Your part closes one end of a gripper's air cylinder and clamps a flat 0.8 mm fibre gasket to the body. From the bore axis: bore 14 mm; M2.5 cap screws at 7.1 mm either side, 6.4 mm below and 10.1 mm above; mounting surface 8.9 mm below, which nothing may cross. The body is 19 mm wide, and neighbouring grippers stand close by.

Square 6 mm switches are slid in from this end along one side, at axis height, in a groove 6.35 mm wide whose floor is 8.95 mm from the axis. Jaws 12.44 mm wide run above, with soles at 12.13 mm and 0.5 mm chamfers along their lower edges. Pressure is up to 7 bar, so 108 N on the bore's area. The unit is used indoors, handled often, and opened for seal changes. Allow 21.5 mm of height and 3 mm of thickness. Yearly need: 2,000.

A flat plate is enough. Taken as a disc supported around the bore, 1.9 mm of thickness sees 1.24 × 0.7 × 7² / 1.9² = 12 MPa at 7 bar. The thickness serves mainly to spread the screws' clamping over the gasket.

304 stainless steel needs no paint or plating, which handling and repeated opening could chip. At 2,000 a year the outline is blanked from strip. The 2.7 mm screw holes leave only 0.75 mm to the side edge, less than half the thickness, so a punch would bulge the edge. They are drilled in a jig instead.

The plate is 18.4 by 21.0 mm, just inside the body's width and clear of the mounting surface by 0.3 mm. Each side is cut back 0.35 mm over 7 mm at axis height, so the switches slide past, and the plate fits either end. The top edge has a shallow relief between the upper screws. Corners have 0.3 mm radii and the outer rim 0.2 mm.

The model, in CadQuery:

```python
"""End plate. Origin on the inner face, level with the mounting surface and straight below the bore axis; y is up, z away from the body."""

import cadquery as cq

EDGE = 0.2  # radius of the outer face's rim
BORE_Z = 8.9
PLATE_W, PLATE_T, PLATE_Z, PLATE_R = 18.4, 1.9, (0.3, 21.3), 0.3
SIDE_RELIEF, SIDE_RELIEF_L = 0.35, 7  # clears the switches
GUIDE_RELIEF, GUIDE_RELIEF_L = 0.6, 11.6  # clears the jaws
SCREW_X, SCREW_Z = 7.1, (2.5, 19)
SCREW_HOLE = 2.7
SCREW_PLACES = [(side * SCREW_X, z) for z in SCREW_Z for side in (-1, 1)]


def plate_corners():
    """Outline of the end plate and its gasket, anticlockwise from the lower right corner."""
    x, (low, high) = PLATE_W / 2, PLATE_Z
    below, above = BORE_Z - SIDE_RELIEF_L / 2, BORE_Z + SIDE_RELIEF_L / 2
    right = [(x, low), (x, below - SIDE_RELIEF), (x - SIDE_RELIEF, below), (x - SIDE_RELIEF, above), (x, above + SIDE_RELIEF),
             (x, high), (GUIDE_RELIEF_L / 2 + GUIDE_RELIEF, high), (GUIDE_RELIEF_L / 2, high - GUIDE_RELIEF)]
    return right + [(-u, v) for u, v in reversed(right)]


plate = (
    cq.Workplane("XY")
    .polyline(plate_corners())
    .close()
    .extrude(PLATE_T)
    .edges("|Z")
    .fillet(PLATE_R)
    .faces(">Z")
    .edges()
    .fillet(EDGE)
    .faces(">Z")
    .workplane(origin=(0, 0, 0))
    .pushPoints(SCREW_PLACES)
    .hole(SCREW_HOLE)
)

result = plate
```
